A tube bender's pressing lever is tied to its fixed wheel by one flat member behind both. This is that member.

- Two pins, 49.5 mm apart, are fixed in it for good. Each has a 9 mm tail and an 11.9 mm shoulder that seats on the front face with a 0.3 mm fillet. 
- Stops on the fixed handle meet its long edges 9 mm either side of the line of centres.
- The lever's lug bears on one edge, 8 to 20 mm from the outer pin, reaching 3.5 mm behind the front face, with up to 2.1 kN.
- The pins pull apart with up to 1,150 N, 9 mm in front of the front face, or 21 mm with a hard 5/16 inch tube.
- Beyond the wheel's pin, stay within 11 mm of its axis; thickness 9.5 mm at most.
- Used wet and dirty. Yearly need: 50,000.

The pull acts in front of the bar, so bending across the thickness decides it. With 8 mm of steel the moment is 1,150 N × 13 mm = 15 N m. Beside a 9 mm hole the section is 9 × 8 mm, which gives 156 MPa, plus 16 MPa of tension. With the pull 21 mm out, bending reaches 300 MPa, and 316 MPa together with the tension. Mild steel S235 yields at 235 MPa and would miss that case by 81 MPa, so the bar is of S355, whose 355 MPa yield bears it.

The stops fix the width at 18 mm. Square ends would swing at 12.7 mm and hit the fixed handle; R7.5 corners bring that down to 9.6 mm.

The outline is blanked from strip with the front face down, so that the smooth part of the sheared edge meets the lug. The holes are hardly wider than the thickness and would punch badly, so both are drilled in one jig, which also holds their distance. A 9.5 mm countersink at the front clears each pin's fillet. The bar is zinc plated.

CAD program (FreeCAD, mm):

```python
"""Link, of steel S355."""

import FreeCAD as App
import Part
from FreeCAD import Vector

CENTRES, LINK_W, LINK_T, LINK_ROUND = 49.5, 18, 8, 7.5
TAIL = 9
COUNTERSINK = 9.5

link = Part.makeBox(
    CENTRES + LINK_W, LINK_W, LINK_T, Vector(-LINK_W / 2, -LINK_W / 2, -LINK_T)
)
upright = [e for e in link.Edges if abs(e.Vertexes[0].Z - e.Vertexes[1].Z) > 1e-6]
link = link.makeFillet(LINK_ROUND, upright)

for x in (0, CENTRES):
    hole = Part.makeCylinder(TAIL / 2, LINK_T + 2, Vector(x, 0, -LINK_T - 1))
    # 90 degree countersink, as deep to its tip as its radius
    sink = Part.makeCone(0, COUNTERSINK / 2, COUNTERSINK / 2, Vector(x, 0, -COUNTERSINK / 2))
    link = link.cut(hole).cut(sink)

result = link
Part.show(result)
```
